On each side of a tracked mower a 25 mm shaft drives the sprocket through a 51 mm hole in a welded pedestal of 3 mm sheet, and this part holds the shaft's outer bearing there. Measured outward from the pedestal's face, the bearing (25 x 47 x 12 mm) lies from 3 to 15 mm, against a 30 mm collar on the shaft, and the sprocket's hub, 54 mm across at its face, begins at 22 mm. The track's pull loads the bearing with 2.0 kN, and welding may leave the hole up to 0.5 mm off the shaft's axis; 800 are needed a year, for mud and wet grass.

The hole cannot be trusted to centre the bearing, so the shaft must. The housing has a 50 mm pilot in the 51 mm hole and can move 0.5 mm any way. It settles on the shaft before its screws are tightened.

Friction then has to hold it. Four M6 screws at about 9 kN each and a friction of 0.15 give 5.4 kN against the 2.0 kN load. They sit on a 72 mm circle in a flange 85 mm across and 7 thick.

All faces are round, so I turn it from S235 bar and drill only the screw holes. The seat is 46.98 mm, a light press for a ring that stands still, with 5.5 mm of wall around it. The 40 mm bore behind it lets the collar through. The body ends flush with the bearing at 15 mm, 7 mm short of the sprocket's hub.

CAD program (build123d, mm):

```python
"""Bearing housing."""

import math
from build123d import *

WALL_T = 3
SHAFT_BEARING = (25, 47, 12, 32)  # 6005
HOUSING_PRESS = 0.02
HOUSING_PCD, HOUSING_PILOT, HOUSING_L, HOUSING_FLANGE, HOUSING_HOLE = 72, 50, 15, 7, 7


def sin(degrees):
    return math.sin(math.radians(degrees))


def cos(degrees):
    return math.cos(math.radians(degrees))


def circle_of(diameter, count, first=0, centre=(0, 0)):
    """Places on a bolt circle."""
    return [(centre[0] + diameter / 2 * cos(first + 360 * k / count), centre[1] + diameter / 2 * sin(first + 360 * k / count)) for k in range(count)]


FOOTED = (Align.CENTER, Align.CENTER, Align.MIN)


def outline(points):
    """A closed sketch through (u, v), or (u, v, corner radius)."""
    with BuildSketch() as sketch:
        Polygon(*[p[:2] for p in points], align=None)
        for u, v, radius in [p for p in points if len(p) == 3]:
            fillet(sketch.vertices().sort_by_distance((u, v, 0))[0], radius)
    return sketch.face()


def turned(profile, plane=Plane.XY, mode=Mode.ADD):
    """Revolves (radius, height) about the plane's normal."""
    revolve(plane * (Plane.XZ * outline(profile)), Axis(plane.origin, plane.z_dir), mode=mode)


def pegs(plane, points, diameter, height, mode=Mode.ADD):
    with Locations(*[plane.location * Pos(*p) for p in points]):
        Cylinder(diameter / 2, height, align=FOOTED, mode=mode)


def holes(plane, points, diameter, depth):
    pegs(plane, points, diameter, depth, Mode.SUBTRACT)


seat, r = (SHAFT_BEARING[1] - HOUSING_PRESS) / 2, HOUSING_PILOT / 2
with BuildPart() as housing:  # z = 0 on the pedestal
    turned([(20, -WALL_T), (r - 0.5, -WALL_T), (r, 0.5 - WALL_T), (r, 0), (42, 0), (42.5, 0.5), (42.5, HOUSING_FLANGE - 0.5), (42, HOUSING_FLANGE), (29, HOUSING_FLANGE), (29, HOUSING_L - 0.5), (28.5, HOUSING_L),
            (seat + 0.5, HOUSING_L), (seat, HOUSING_L - 0.5), (seat, HOUSING_L - SHAFT_BEARING[2]), (20, HOUSING_L - SHAFT_BEARING[2])])
    holes(Plane.XY, circle_of(HOUSING_PCD, 4), HOUSING_HOLE, HOUSING_FLANGE)

result = housing.part
```
